The two front screws of a model-size aircraft's wing need something firm to pull on, because the pod around them is soft foam. Two identical plates, one on the other, do that job.

Datum is the mid-plane of the front bulkhead, on the pod's centre line. The bulkhead is 3 mm thick and sends up two tabs, each 20 mm wide and 6 mm high, centred 19 mm to either side. The M4 wing screws stand 13.5 mm ahead of the datum, 20 mm to either side. Their T-nuts have a 5.5 mm barrel and a 14 mm flange, and are driven in from below.

The pod is about 102 mm wide outside at this height, and the wing's seat begins 43.5 mm ahead of the datum. Each screw pulls up with about 30 N in a steady 4 g pull-up. With two in each aircraft we need 6,000 a year.

The stack must be 6 mm thick to match the tabs. Two plies of 3 mm plywood give that from the same sheet as flat laser-cut work, and both plies share one drawing.

Each plate is 90 mm wide and 31 mm long. The width leaves about 6 mm of foam on either side and gives the glue a long edge in both pod walls, which spreads the 30 N at each screw.

The slots for the bulkhead's tabs are 20.2 × 3.2 mm. The T-nut holes are 5.44 mm, slightly under the 5.5 mm barrel, so the nuts press in and stay put while the wing is off. Their centres lie 11 mm from the front edge, so the 14 mm flange is fully backed by wood.

Behind the slots 4.9 mm of wood remains. A 14 mm hole sits midway between the screws.

The part in CadQuery (millimetres):

```python
"""Front nut plate. x runs aft from the aircraft's nose; the datum, the bulkhead's mid-plane, lies at x = 329.5."""

import cadquery as cq

WING_SCREW_X = (316, 455)
WING_SCREW_Y = 20
PLY = 3
SLOT_PLAY = 0.2
FORMER_X = (328, 440)
FORMER_TAB = (19, 20)
NUT_PLATES = [((305, 45), (336, 45)), ((435, 42), (466, 35))]


def both_sides(half):
    """A closed outline from its corners on the +y side."""
    return [*((x, -y) for x, y in half), *half[::-1]]


k = 0

plate = (
    cq.Workplane("XY")
    .polyline(both_sides(NUT_PLATES[k]))
    .close()
    .pushPoints([(FORMER_X[k] + PLY / 2, i * FORMER_TAB[0]) for i in (-1, 1)])
    .rect(PLY + SLOT_PLAY, FORMER_TAB[1] + SLOT_PLAY)
    .pushPoints([(WING_SCREW_X[k], i * WING_SCREW_Y) for i in (-1, 1)])
    .circle(2.72)  # the barrel of an M4 T-nut is driven in
    .pushPoints([(WING_SCREW_X[k], 0)])
    .circle(7)
    .extrude(PLY)
)

result = plate
```
